The nose wheel's leg is turned by a servo through a push rod. Please design the lever between rod and leg.

Seen from above, with the leg's axis as datum: the leg is a 25 mm tube, and a collar 38 mm across gives a flat seat with two M3 threads, 15.8 mm ahead and behind. The rod's M3 ball joint belongs 30 mm to the left. It pulls or pushes with up to 222 N when the wheel is straight, rising to about 540 N at 32 degrees.

The leg steers 30 degrees each way. Beyond 35 degrees the rod and the servo's arm come into line and can jam, so the lever must also stop the leg before that. A fixed 6 mm steel pin stands 24.5 mm behind the axis and passes up through the lever's level. We build 30 a year. Dust and dew reach this place.

Rod, collar and pin all meet at one level, so a flat plate can do everything. I laser-cut it from 3 mm aluminium 5052-H32, then tumble and anodise it.

A disc 41 mm across sits on the collar, with a 25.2 mm hole for the leg and two 3.2 mm screw holes. The arm tapers from 22 mm wide to a 10 mm round eye at the rod. At the disc's edge the rod's 540 N bends it in its own plane with only some 30 MPa. But the ball sits on top of the plate, its centre 5 mm above the plate's middle, so the same 540 N also twists the arm and bends it out of its plane, with 2.7 N m in all. That is worst beside the ball, where the arm is 13 mm wide: about 145 MPa, while 5052-H32 yields at some 190 MPa. It holds, with a margin of 1.3.

The stop is a curved slot round the fixed pin, 6.6 mm wide, with its centreline reaching 31 degrees each way. With the pin's play the leg stops just under 32 degrees: past the 30 it needs and short of the 35 where it could jam. At full steering torque the pin pushes with 13 N m / 24.5 mm = 530 N, so 4.7 mm of metal is left at the slot's ends.

The model, in CadQuery:

```python
"""Tiller."""

import math

import cadquery as cq

HORN_T = 3
ARM = 30
LEG_D = 25
COLLAR_D = 38
TILLER_SCREW_R = 15.8
STEER_STOP = 31
STOP_R = 24.5
STOP_D = 6
SIDES = (1, -1)  # ahead, behind


def slot_arc(width):
    """A round-ended slot along the swing of the steering stop."""
    h = width / 2
    a = math.radians(STEER_STOP)
    c, s = math.cos(a), math.sin(a)
    inner, outer = STOP_R - h, STOP_R + h
    tip = (-STOP_R * c + h * s, STOP_R * s + h * c)
    return (
        cq.Workplane("XY")
        .moveTo(-outer * c, outer * s)
        .threePointArc((-outer, 0), (-outer * c, -outer * s))
        .threePointArc((tip[0], -tip[1]), (-inner * c, -inner * s))
        .threePointArc((-inner, 0), (-inner * c, inner * s))
        .threePointArc(tip, (-outer * c, outer * s))
        .close()
        .extrude(HORN_T)
    )


COLLAR_BORE = LEG_D + 0.1

arm = (
    cq.Workplane("XY")
    .polyline([(-11, 15), (11, 15), (4.5, ARM + 2), (-4.5, ARM + 2)])
    .close()
    .extrude(HORN_T)
)

result = (
    cq.Workplane("XY")
    .circle(COLLAR_D / 2 + 1.5)
    .extrude(HORN_T)
    .union(arm)
    .union(cq.Workplane("XY").center(0, ARM).circle(5).extrude(HORN_T))
    .union(slot_arc(STOP_D + 10))
    .cut(slot_arc(STOP_D + 0.6))
    .faces(">Z")
    .workplane(origin=(0, 0, HORN_T))
    .pushPoints([(0, 0)])
    .hole(COLLAR_BORE + 0.1)
    .pushPoints([(0, ARM)])
    .hole(3.1)
    .pushPoints([(side * TILLER_SCREW_R, 0) for side in SIDES])
    .hole(3.2)
)
```
